- Anchors one edge of a driver's seat under a 6 mm cab floor, to which it is welded.
- Datum: its middle, at the floor's underside.
- Four M10 x 30 screws come down through a 6 mm seat flange and the floor, 110 and 190 mm to each side of the middle.
- The cab's two sills press on the floor from above, with their centre lines 420 mm to each side.
- Load: 4 kN upward on each screw at once, when the seat belt is pulled to ISO 6683. Permanent bending is allowed only if nothing tears.
- Hoses pass below: 30 mm of depth is free.
- 40 a year, two per machine.

It is a beam held down at its ends by the sills and pulled up by four screws. Each end takes 8 kN, and between the inner screws the moment is 8 x 420 - 4 x 190 - 4 x 110 = 2160 N m.

I use a flat S355 bar, 50 x 25 mm and 840 long, laser-cut from plate, which fits in the 30 mm of depth. At the inner holes, where 40 mm of width is left, it would see 2160 / 4.17 = 518 MPa on its own, past yield. Welded along the floor, it has the 6 mm sheet as its upper flange, and I estimate about 240 MPa. The weld therefore has to be long enough to make the two work together, and a pull test must prove it.

The four holes are tapped M10 right through. The screws reach 18 mm into them, nearly two diameters, so no nuts have to be held from below.

The part in CadQuery (millimetres):

```python
"""Floor rib."""

import cadquery as cq

CAB_Y = (-785, 55)
FLOOR_RIB = (50, 25)
RIB_BOLTS = (-190, -110, 110, 190)


def make_floor_rib():
    """Welded under the floor from sill to sill; the seat base's screws go into it."""
    (width, t), length = FLOOR_RIB, CAB_Y[1] - CAB_Y[0]
    return (
        cq.Workplane("XY")
        .rect(width, length)
        .pushPoints([(0, y) for y in RIB_BOLTS])
        .circle(10 / 2)
        .extrude(-t)
    )


result = make_floor_rib()
```
